- Throws open the front lever of a drive carrier once its latch lets go.
- Datum: the lever's hinge axis, a 2 mm pin; mm, lever shut.
- Along the pin there are 5.2 between the lever's two ears.
- Fixed seat: the front edge of a rib, 2.6 behind the axis, up to 4.0 left of it. The rib is only 1.7 wide, from 0.6 to 2.3 below mid height.
- Seat on the lever: 2.1 ahead of the axis, from 4.0 to 7.5 left, turning with the lever.
- The lever swings by 60 degrees. The spring must still push at the open end, and give at least 0.3 N at 52 from the axis when shut.
- Indoor air; 200,000 a year.

With a pin already there and 5.2 mm beside it, a torsion spring round the pin needs no extra room. It is coiled from 0.6 stainless spring wire at a mean diameter of 3.6. That leaves 0.5 round the pin for the coil to tighten. With 6.3 turns it is 4.7 long and fits between the ears.

The rate is about 190,000 × 0.6⁴ / (64 × 3.6 × 6.3) = 17 Nmm per radian. With the lever open, the seats hold the legs 68 degrees apart, and a spring coiled to that, through 2272 degrees, would not push there. The free coil therefore turns through only 2252 degrees, which sets the legs 88 degrees apart. The spring is thus preloaded by 20 degrees with the lever open, and still pushes there. Shut, it is wound by 80 degrees, less some play of the coil, and gives about 0.4 N at 52 mm.

The fixed leg could slip off the narrow rib as the coil shifts along the pin. Its end is therefore cranked by 2.4 mm, to lie across the rib. The other leg is straight and 6 long, and ends on the lever's seat.

CAD program (FreeCAD, mm):

```python
"""Lever spring, drawn free: its legs stand 20 degrees further apart than on their seats with the lever open.

The pin's axis is z, with the origin at mid height. The fixed leg points along +y;
a turn of 82 degrees about z brings it to the left, where its cranked end lies across the fixed rib.
"""

import FreeCAD as App
import Part
from FreeCAD import Vector
from math import cos, radians, sin

post_y = 7.6
pivot = (34.5, 5)
opening = 60
wire = 0.6
coil_r = 1.8
coil_pitch = 0.65
coils = 6
leg = 6
leg_slant = 8
preload = 20  # degrees by which the spring is still wound when the lever is open
crank, crank_r = 4, 2  # in wire diameters: the bent end that keeps a spring's leg on its seat
coil_angle = 360 * coils + 180 - opening - leg_slant - preload
fixed_leg = (post_y - pivot[1] - (coil_r + wire / 2) * cos(radians(leg_slant))) / sin(radians(leg_slant))
d = wire
r = coil_r
pitch = coil_pitch
angle = coil_angle
first = fixed_leg
last = leg

height = pitch * angle / 360
coil = Part.makeHelix(pitch, height, r, 0, True)
coil.translate(Vector(0, 0, -height / 2))

bend = crank_r * d
sag = bend * (1 - cos(radians(45)))
start = Vector(r, first, crank * d - height / 2)
bend_start = Vector(r, first, bend - height / 2)
bend_middle = Vector(r, first - sag, sag - height / 2)
bend_end = Vector(r, first - bend, -height / 2)
lead = [
    Part.makeLine(start, bend_start),
    Part.Arc(bend_start, bend_middle, bend_end).toShape(),
    Part.makeLine(bend_end, Vector(r, 0, -height / 2)),
]

tail = Part.makeLine(Vector(r, 0, height / 2), Vector(r, -last, height / 2))
tail.rotate(Vector(0, 0, 0), Vector(0, 0, 1), -angle)
path = Part.Wire(lead + coil.Edges + [tail])

circle = Part.Circle(start, Vector(0, 0, -1), d / 2)
circle.XAxis = Vector(0, 1, 0)
profile = Part.Wire([circle.toShape()])
spring = path.makePipeShell([profile], True, False, 0)

result = spring
Part.show(result)
```
